One section of a tube-mounted chassis holds a computer stack above the centre plane and a modem below. The tube's bore is 75 mm. Datum: the chassis axis and the section's rear face. Length up to 135 mm.

Both units come on holders with 3 mm thick, 9.4 mm wide, round-ended ears, and share four M3 bolts at 44 x 63 mm, centred at x = 62.5. They slide in from the near side. The computer and its plugs run from x = 13 to 121. The stack reaches 25.2 mm above the axis at mid-width. The modem's holder reaches 26.3 mm below the axis while sliding.

Each end meets a ring, 74 mm outside and 55 mm inside, with four M3 holes on a 64 mm circle at 45 degrees. The rear neighbour has pegs, 4 x 1.8 mm, and the front one sockets, 4.4 x 2 mm, at radius 32.25 mm, 90 and 255 degrees from the far side, counted over the top.

A hand leans on the top with 100 N for a moment. Cables pass both ends. 25 a year, no moulds.

The hand load decides this piece. With 125 mm of length for the plugs and 3 mm rings, the rails span 119 mm. A plain rail, 23 mm wide and 4 mm at the crown, would sag about 6 mm under 100 N and leave less than 2 mm over the stack. A keel under it, 12 mm wide at the root, 7 mm at the crest and 3 mm deep, cuts the sag to about 1.7 mm. Its crest is 30 mm from the axis, nearly 5 mm clear of the stack.

Neither rail has 6.5 mm holes for a driver near its ends, since no bolt in this section needs them. Such holes, 5 mm from the rings, would leave only 0.25 mm of the crest on either side, and the keeled rail would sag about 2.1 mm. The 4.5 mm spare mounting holes stay: they lie 16.5 mm from the rings, where the clamped rail bends less, and add less than 0.1 mm.

These sags also take the rails' ends as clamped. The 3 mm rings, bolted 45 degrees away, will twist. Without help from the neighbours' rings behind them, they let the keeled rail sag about 4.6 mm, which takes nearly all the room over the stack, and with ends free to turn it would sag 6.7 mm, onto the stack. So the first piece, bolted between its neighbours, is to be pressed with 100 N at mid-rail before a stack goes in, and must sag well under 4.8 mm. If it does not, both keels must be made as wide as the rails, 23 mm at root and crest: such a rail sags about 4 mm even with ends free to turn. The lower rail has the same keel.

The tray is 73 mm wide and 2.5 mm thick. Forks on its far side, above and below, guide the ears with 0.2 mm a side and stop both holders over the shared holes. Notches at both tray ends pass cables.

Sintered PA12 makes all this in one piece without a mould. It is built on its rear ring, so that both rings come out round.

The model, in build123d:

```python
"""Computer bay."""

import math
from build123d import *

M3_CLEAR = 3.4
LEAD_IN, EDGE_R = 0.4, 0.6
COMPUTER_BAY = 125
RING_D, RING_BORE, RING_T = 74, 55, 3  # slides in the 75 mm bore of a 3 inch housing tube
RING_PCD = 64
RAIL_W = 23
RAIL_FLAT = 33
RAIL_ROOT_R = 1
KEEL = (12, 7, 3)  # width at root and crest, depth: stiffens the computer bay's rails against a hand's grip
TRAY_W, TRAY_T, TRAY_ROOT_R = 73, 2.5, 1.5
NOTCH_W, NOTCH_DEPTH, NOTCH_Y, NOTCH_R = 15, 7.5, 13.5, 5.5
BOLT_X, BOLT_Y = 22, 31.5  # from the middle of a long bay
SPARE_HOLE, SPARE_HOLE_X = 4.5, 43
PEG_D, PEG_H, PEG_SOCKET, PEG_SOCKET_DEPTH = 4, 1.8, 4.4, 2  # pegs that pilot each joint
PEG_ANGLES = (90, 255)  # not opposite, so that a bay seats one way up only
SEAT, SEAT_PLAY, SEAT_GAP, SEAT_MOUTH = (15, 6, 2), 0.2, 7, 1  # forks on the trays, which guide and stop the holders' far ears
EAR_W = 9.4
TRAY_TOP = TRAY_T / 2
SIDE_BOLTS = [(x, y) for x in (-BOLT_X, BOLT_X) for y in (-BOLT_Y, BOLT_Y)]
UP = (Align.CENTER, Align.CENTER, Align.MIN)


def on_circle(diameter, first=45):
    return [(diameter / 2 * math.cos(math.radians(a)), diameter / 2 * math.sin(math.radians(a))) for a in range(first, 360, 90)]


def cage(length, rail_width, holes=None, sockets=True, pegs=True):
    """Two rings and two rails, with the holes and pegs of the bay joints."""
    peg_places = [tuple(Vector((RING_D + RING_BORE) / 4, 0).rotate(Axis.Z, angle))[:2] for angle in PEG_ANGLES]
    with BuildPart() as frame:
        with BuildSketch(Plane.YZ):
            Circle(RING_D / 2)
            Circle(RING_BORE / 2, mode=Mode.SUBTRACT)
        extrude(amount=length)
        with Locations((length / 2, 0, 0)):
            Box(length - 2 * RING_T, RING_D, 2 * RAIL_FLAT, mode=Mode.SUBTRACT)
        with BuildSketch():
            with Locations((length / 2, 0)), GridLocations(0, rail_width + RING_D, 1, 2):
                RectangleRounded(length - 2 * RING_T, RING_D, RAIL_ROOT_R)
        extrude(amount=RING_D, both=True, mode=Mode.SUBTRACT)
        if holes:
            extrude(holes, RING_D, both=True, mode=Mode.SUBTRACT)
        rims = frame.faces().filter_by(lambda f: f.geom_type == GeomType.CYLINDER and f.radius >= RING_BORE / 2 - 0.01)
        fillet(rims.edges().filter_by(lambda e: e.geom_type != GeomType.LINE or e.length > RING_T + 0.01), EDGE_R)
        with BuildSketch(Plane.YZ):
            with Locations(*on_circle(RING_PCD)):
                Circle(M3_CLEAR / 2)
        extrude(amount=length, mode=Mode.SUBTRACT)
        if sockets:
            with Locations(Plane.YZ), Locations(*peg_places):
                Cylinder(PEG_SOCKET / 2, PEG_SOCKET_DEPTH, align=UP, mode=Mode.SUBTRACT)
        mouths = frame.edges().filter_by(GeomType.CIRCLE).filter_by(lambda e: e.is_closed and e.radius < PEG_SOCKET).group_by(Axis.X)
        chamfer(mouths[0] + mouths[-1], LEAD_IN)
        if pegs:
            with Locations(Plane.YZ.offset(length)), Locations(*peg_places):
                Cylinder(PEG_D / 2, PEG_H, align=UP)
            chamfer(frame.edges().group_by(Axis.X)[-1], LEAD_IN)
    return frame.part


def bolt_holes(part):
    """The rims of the upright M3 holes, by height."""
    return part.edges().filter_by(GeomType.CIRCLE).filter_by(lambda e: abs(e.radius - M3_CLEAR / 2) < 0.01).group_by(Axis.Z)


def cable_notches(*ends):
    """The two cable notches at each of these ends of a tray."""
    with BuildSketch() as notches:
        with Locations(*[(x, y) for x in ends for y in (-NOTCH_Y, NOTCH_Y)]):
            RectangleRounded(2 * NOTCH_DEPTH, NOTCH_W, NOTCH_R)
    return notches.sketch


def tray(length, notched_ends, holes):
    with BuildPart() as plate:
        with Locations((length / 2, 0, 0)):
            Box(length - 2 * EDGE_R, TRAY_W, TRAY_T)
            fillet(plate.edges().filter_by(Axis.X), EDGE_R)
            Box(length, RING_BORE + RING_T, TRAY_T)
        extrude(cable_notches(*notched_ends), TRAY_T, both=True, mode=Mode.SUBTRACT)
        extrude(holes, TRAY_T, both=True, mode=Mode.SUBTRACT)
        chamfer([rim for rims in bolt_holes(plate) for rim in rims], LEAD_IN)
    return plate.part


def ear_seats(length):
    """Forks above and below a long tray, open toward the near side, from which the holders slide in."""
    with BuildSketch() as fork:
        with Locations((0, TRAY_W / 2 - EDGE_R - BOLT_Y)):
            Rectangle(*SEAT[:2], align=(Align.CENTER, Align.MAX))
        with Locations((0, -EAR_W / 2)):
            SlotCenterToCenter(EAR_W, EAR_W + 2 * SEAT_PLAY, rotation=90, mode=Mode.SUBTRACT)
        Rectangle(SEAT_GAP, 2 * EAR_W, mode=Mode.SUBTRACT)
        chamfer(fork.vertices().group_by(Axis.Y)[0].sort_by(Axis.X)[1:3], SEAT_MOUTH)
    with BuildPart() as seats:
        with BuildSketch():
            with Locations((length / 2, BOLT_Y)), GridLocations(2 * BOLT_X, 0, 2, 1):
                add(fork.sketch)
        extrude(amount=TRAY_TOP + SEAT[2], both=True)
    return seats.part


def rail_holes(length):
    """Spare mounting holes; wider ones nearer the rings would cut through the keels' crests."""
    with BuildSketch() as holes:
        with Locations((length / 2, 0)):
            with GridLocations(2 * SPARE_HOLE_X, 0, 2, 1):
                Circle(SPARE_HOLE / 2)
    return holes.sketch


def tray_roots(length):
    """Fillets above and below a long tray, where it meets the rings."""
    with BuildPart() as roots:
        with BuildSketch(Plane.XZ):
            with Locations((RING_T, 0), (length - RING_T, 0)):
                Rectangle(2 * TRAY_ROOT_R, TRAY_T + 2 * TRAY_ROOT_R)
            with Locations((length / 2, 0)), GridLocations(0, TRAY_T + RING_D, 1, 2):
                RectangleRounded(length - 2 * RING_T, RING_D, TRAY_ROOT_R, mode=Mode.SUBTRACT)
        extrude(amount=TRAY_W / 2 - EDGE_R, both=True)
        Box(2 * length, RING_BORE + 2 * EDGE_R, RING_D, mode=Mode.SUBTRACT)
    return roots.part


with BuildPart() as keels:
    with BuildSketch(Plane.YZ.offset(RING_T)):
        with BuildLine():
            Polyline((-KEEL[0] / 2, RAIL_FLAT), (-KEEL[1] / 2, RAIL_FLAT - KEEL[2]), (KEEL[1] / 2, RAIL_FLAT - KEEL[2]), (KEEL[0] / 2, RAIL_FLAT), close=True)
        make_face()
        mirror(about=Plane.XZ)
    extrude(amount=COMPUTER_BAY - 2 * RING_T)
    extrude(rail_holes(COMPUTER_BAY), RING_D, both=True, mode=Mode.SUBTRACT)
with BuildSketch() as holes:
    with Locations((COMPUTER_BAY / 2, 0)), Locations(*SIDE_BOLTS):
        Circle(M3_CLEAR / 2)
with BuildPart() as bay:
    add(cage(COMPUTER_BAY, RAIL_W, rail_holes(COMPUTER_BAY)))
    add(keels.part)
    add(tray(COMPUTER_BAY, (0, COMPUTER_BAY), holes.sketch))
    add(tray_roots(COMPUTER_BAY))
    add(ear_seats(COMPUTER_BAY))

result = bay.part
```
